Please design the foot of a floor-standing robot arm; 1,000 a year. Heights run from the floor, X points forward from the turning axis.

- Floor: eight M24 anchors on a 910 mm circle, 9° either side of each diagonal; two 20 mm pins on an 830 mm circle, on one diagonal.
- Reducer output: 360 mm across, face at 180, sixteen M16 threads on 300 mm, screwed from below. Its case turns with the column: 440 mm across down to 190, and 520 mm across from 255 up.
- Cable tube: 100 mm outside, pressed in from 155 to 180. The collar of its bush, 94 mm across, lies below it from 150 to 155.
- Reducer's oil drain: M20 × 1.5 at X −66, screwed in from below.
- The turning column covers everything above 282; its stop dog sweeps at a radius of 275 to 339, down to 236.
- End stop: a slide 50 × 100 × 30 at X 290 on a floor at 180, moving 76 mm sideways each way onto rubber blocks 74 × 24 × 30. Two guide plates hold it down, each with four M10 screws.
- Socket panel: 250 × 116 at X −400, centred at 88, M6 screws at 226 × 96. Cables pass behind it to the tube.
- Cable clamp: hangs at X −199 from a face at 68, with two M8 screws at Y ±48.
- Zeroing cartridge: M8, screwed in from behind at a height of 250, with its seat at X −370.

Worst load: 49 kN m of tilting. Indoors, oily.

The base must carry 49 kN m from a 300 mm bolt circle out to the anchors, and leave room for cables below. I make it a drum with a deck, sand cast in ductile iron: one stiff piece, open below, so that one core is enough.

The drum is 756 mm across and 277 high, which leaves 5 mm under the column. The deck is 30 mm thick under the reducer. Eight ribs reach down to 70 mm above the floor, and a ring rib ties them together.

Four lugs carry the anchors. Tilting over a diagonal pulls 26.6 kN on each of two anchors. At the drum, 2 × 26.6 kN × 78 mm / (250 × 36² / 6) gives 77 MPa, which ductile iron takes easily.

The slide's track is milled into a raised block at the front, with a pocket at each end for the rubber. A flat with a 200 × 76 window takes the panel. Most machined faces have 4 mm of stock, and the walls have draft.

CAD program (CadQuery, mm):

```python
"""Base."""

import math
import cadquery as cq


def on(way, x=0, y=0, z=0):
    """A face at that place; way is its x direction and its normal."""
    return cq.Plane((x, y, z), *way)


def polar(radius, angle):
    return radius * math.cos(math.radians(angle)), radius * math.sin(math.radians(angle))


def spots(circle, count, start=0):
    return [polar(circle / 2, start + 360 * k / count) for k in range(count)]


def grid(length, width):
    return sorted({(i * length / 2, j * width / 2) for i in (-1, 1) for j in (-1, 1)})


RIGHT, LEFT = ((1, 0, 0), (0, 0, 1)), ((1, 0, 0), (0, 0, -1))
CENTRE = [(0, 0)]
A1_LIMIT = 185
OVERRUN = 1
PITCH = {6: 1, 8: 1.25, 10: 1.5}
CLEAR = {16: 17.5, 24: 26}
LEAD_IN = 0.8
POCKET_CORNER = 9.525
STOCK = 4
DRAFT = 1.5
A1_HUB, A1_CARRIER = 360, spots(300, 16, 11.25)
DRUM_R, DRUM_HIGH, DRUM_WALL = 378, 277, 11
FOOT_R, FOOT_HIGH, FOOT_LUG = 500, 32, (190, 250, 60)  # four lugs within 836 x 836
ANCHORS = [polar(455, 45 + 90 * k + side * 9) for k in range(4) for side in (-1, 1)]
LIFTING_THREADS, LOCATING_HOLES = spots(924, 4, 45), spots(830, 2, 45)  # for swivel eyes or fork pockets, and for the floor plate's two pins
DECK_LOW, DECK_HIGH, BASE_RIBS, RIB_LOW, RING_RIB = 150, 180, 8, 70, (198, 208)
PANEL_FACE = cq.Plane((-400, 0, 88), (0, 1, 0), (-1, 0, 0))
PANEL, PANEL_WINDOW, PANEL_SCREWS = (250, 116, 7.94), (200, 76), grid(226, 96)
DRAIN_FACE = on(LEFT, -66, 0, DECK_LOW)
TUBE_FOOT = DECK_LOW + 5
BUSH_COLLAR = 94
GRIP_FACE = on(LEFT, -199, 0, RIB_LOW - 2)
GRIP_SCREWS = grid(0, 96)
TRACK_X, TRACK_END, SLIDE, SLIDE_NOSE, SLIDE_PLAY, STOP_PAD = 290, 26, (50, 100, 30), (26, 44, 86), 0.25, (74, 24)
A1_DOG = (64, 44)
GIB, GIB_AT, GIB_SCREWS = (34, 224, 12.7), 31, [(6, y) for y in (-80, -25, 25, 80)]
TRACK_FACE = on(RIGHT, TRACK_X, 0, DECK_HIGH)
TRACK_HIGH = DECK_HIGH + SLIDE[2] + SLIDE_PLAY
TRACK_TOP = on(RIGHT, TRACK_X, 0, TRACK_HIGH)
SLIDE_TRAVEL = round((TRACK_X + SLIDE_NOSE[0] / 2) * math.tan(math.radians(A1_LIMIT + OVERRUN)) + (A1_DOG[1] + SLIDE_NOSE[1]) / 2)
TRACK = (SLIDE[0] + 2 * SLIDE_PLAY, SLIDE[1] + 2 * (SLIDE_TRAVEL + STOP_PAD[1]))
PAD_SEATS = grid(0, TRACK[1] - STOP_PAD[1])
HUB_RECESS = 8
GAUGE = cq.Plane((-370, 0, 250), (0, 1, 0), (-1, 0, 0))  # the cartridge's seat


def spun(profile):
    """A solid of revolution from (radius, height) corners, about Z."""
    return cq.Workplane("XZ").polyline(profile).close().revolve(360, (0, 0, 0), (0, 1, 0))


def lean(height, angle=DRAFT):
    return abs(height) * math.tan(math.radians(angle))


def oblong(length, width, radius):
    """A rounded rectangle."""
    return cq.Sketch().rect(length, width).vertices().fillet(radius)


def drafted(length, width, radius, low, high, at):
    """A cast pad with that outline at its end (high), wider toward its root."""
    grow = lean(high - low)
    root = oblong(length + 2 * grow, width + 2 * grow, radius + grow).moved(cq.Location((0, 0, low)))
    end = oblong(length, width, radius).moved(cq.Location((0, 0, high)))
    return cq.Workplane(at).placeSketch(root, end).loft(ruled=True)


def pad(face, length, width, height, points=CENTRE):
    """Flats milled down to a face."""
    return cq.Workplane(face).pushPoints(points).placeSketch(oblong(length, width, POCKET_CORNER)).extrude(height)


def rods(face, points, d, height):
    """Round cuts from a face, outward or (height below 0) into it."""
    return cq.Workplane(face).pushPoints(points).circle(d / 2).extrude(height)


def tapped(face, points, d, depth):
    """Blind threads, with the drill's full diameter three pitches deeper."""
    core, deep = round(d - PITCH[d] + 0.01, 1) / 2, depth + 3 * PITCH[d]
    hole = spun([(0, 0), (d / 2, 0), (d / 2, -depth), (core, -depth), (core, -deep), (0, -deep - lean(core, 20))]).val()
    return cq.Workplane(face).pushPoints(points).eachpoint(lambda loc: hole.moved(loc), True)


# drum and deck
inner = DRUM_R - DRUM_WALL - lean(DRUM_HIGH)
base = spun([
    (inner + 6, -STOCK), (DRUM_R, -STOCK), (DRUM_R - lean(DRUM_HIGH), DRUM_HIGH), (inner + 2, DRUM_HIGH), (inner - 1, DECK_HIGH), (inner - 9, DECK_HIGH - 8),
    (215, DECK_HIGH - 8), (195, DECK_HIGH + HUB_RECESS + STOCK), (176, DECK_HIGH + HUB_RECESS + STOCK), (174, DECK_HIGH + STOCK), (46, DECK_HIGH + STOCK),
    (44, DECK_LOW - STOCK), (176, DECK_LOW - STOCK), (195, DECK_LOW + 7), (inner - 10, DECK_LOW + 7), (inner + 1, DECK_LOW - 4),
])

# foot lugs
lug = drafted(*FOOT_LUG, -STOCK, FOOT_HIGH + STOCK, on(RIGHT, FOOT_R - FOOT_LUG[0] / 2))
lug = lug.cut(spun([(0, -10), (DRUM_R - 7 + lean(70), -10), (DRUM_R - 7, 60), (0, 60)]))
for k in range(4):
    base = base.union(lug.rotate((0, 0, 0), (0, 0, 1), 45 + 90 * k))

rib = drafted(174, 10, 3, DECK_LOW + 10, RIB_LOW, on(RIGHT, inner - 78))
for k in range(BASE_RIBS):
    base = base.union(rib.rotate((0, 0, 0), (0, 0, 1), 360 * (k + 0.5) / BASE_RIBS))

# ties the ribs to the hub
base = base.union(spun([(RING_RIB[0], RIB_LOW), (RING_RIB[1], RIB_LOW), (RING_RIB[1] + 2, DECK_LOW + 12), (RING_RIB[0] - 2, DECK_LOW + 12)]))

# panel pad and slide track
base = base.union(drafted(56, PANEL[0] + 14, 10, -STOCK, DECK_LOW + 12, on(RIGHT, PANEL_FACE.origin.x + 26)))
track = drafted(160, TRACK[1] + 2 * TRACK_END, 12, -44, STOCK, on(RIGHT, TRACK_X + 30, 0, TRACK_HIGH))
base = base.union(track.intersect(cq.Workplane("XY").circle(inner + 5).extrude(DRUM_HIGH)))

# grip bosses
boss_low, boss_high = RIB_LOW - 2 - STOCK, DECK_LOW + 12
boss = spun([(0, boss_low), (11, boss_low), (11 + lean(boss_high - boss_low), boss_high), (0, boss_high)])
for x, y in GRIP_SCREWS:
    base = base.union(boss.translate((GRIP_FACE.origin.x + x, y, 0)))

# panel window
base = base.cut(cq.Workplane(PANEL_FACE).workplane(offset=-75).placeSketch(oblong(*PANEL_WINDOW, 14)).extrude(75 + 12))

# underside
base = base.cut(cq.Workplane("XY").rect(2 * FOOT_R, 2 * FOOT_R).extrude(-2 * STOCK))

# hub: underside face, bush collar, tube seat, gear recess and top face
collar_r, tube_r, hub_r = (BUSH_COLLAR + 1) / 2, 50, A1_HUB / 2
hub_high = DECK_HIGH + HUB_RECESS
base = base.cut(spun([
    (0, DECK_LOW - STOCK), (190, DECK_LOW - STOCK), (190, DECK_LOW), (collar_r, DECK_LOW),
    (collar_r, TUBE_FOOT), (tube_r, TUBE_FOOT), (tube_r, DECK_HIGH - LEAD_IN), (tube_r + LEAD_IN, DECK_HIGH),
    (hub_r, DECK_HIGH), (hub_r, hub_high - LEAD_IN), (hub_r + LEAD_IN, hub_high),
    (205, hub_high), (205, hub_high + STOCK), (0, hub_high + STOCK),
]))
base = base.cut(rods(on(RIGHT, 0, 0, DECK_HIGH), A1_CARRIER, CLEAR[16], DECK_LOW - DECK_HIGH))
base = base.cut(rods(DRAIN_FACE, CENTRE, 20, DECK_LOW - DECK_HIGH))

# grip screws
base = base.cut(rods(GRIP_FACE, GRIP_SCREWS, 28, STOCK))
base = base.cut(tapped(GRIP_FACE, GRIP_SCREWS, 8, 20))

# feet
base = base.cut(rods(on(LEFT), LIFTING_THREADS, 24, -FOOT_HIGH - STOCK))
base = base.cut(rods(on(LEFT), LOCATING_HOLES, 20, -FOOT_HIGH - STOCK))
base = base.cut(rods(on(RIGHT, 0, 0, FOOT_HIGH), ANCHORS, 44, STOCK))
base = base.cut(rods(on(RIGHT, 0, 0, FOOT_HIGH), ANCHORS, CLEAR[24], -FOOT_HIGH))

# slide track with its gibs and stop pads
base = base.cut(pad(TRACK_TOP, 2 * GIB_AT + GIB[0] + 2, GIB[1] + 10, STOCK))
base = base.cut(pad(TRACK_FACE, *TRACK, SLIDE[2] + SLIDE_PLAY + STOCK))
base = base.cut(pad(TRACK_FACE, *STOP_PAD, SLIDE[2] + SLIDE_PLAY + STOCK, PAD_SEATS))
base = base.cut(tapped(TRACK_TOP, [(side * (GIB_AT + x), y) for side in (1, -1) for x, y in GIB_SCREWS], 10, 20))

# panel
base = base.cut(pad(PANEL_FACE, PANEL[0] + 30, 180, 8))
base = base.cut(tapped(PANEL_FACE, PANEL_SCREWS, 6, 14))

# gauge hole
base = base.cut(rods(GAUGE, CENTRE, 18, 8))
base = base.cut(rods(GAUGE, CENTRE, 8, -11))

result = base
```
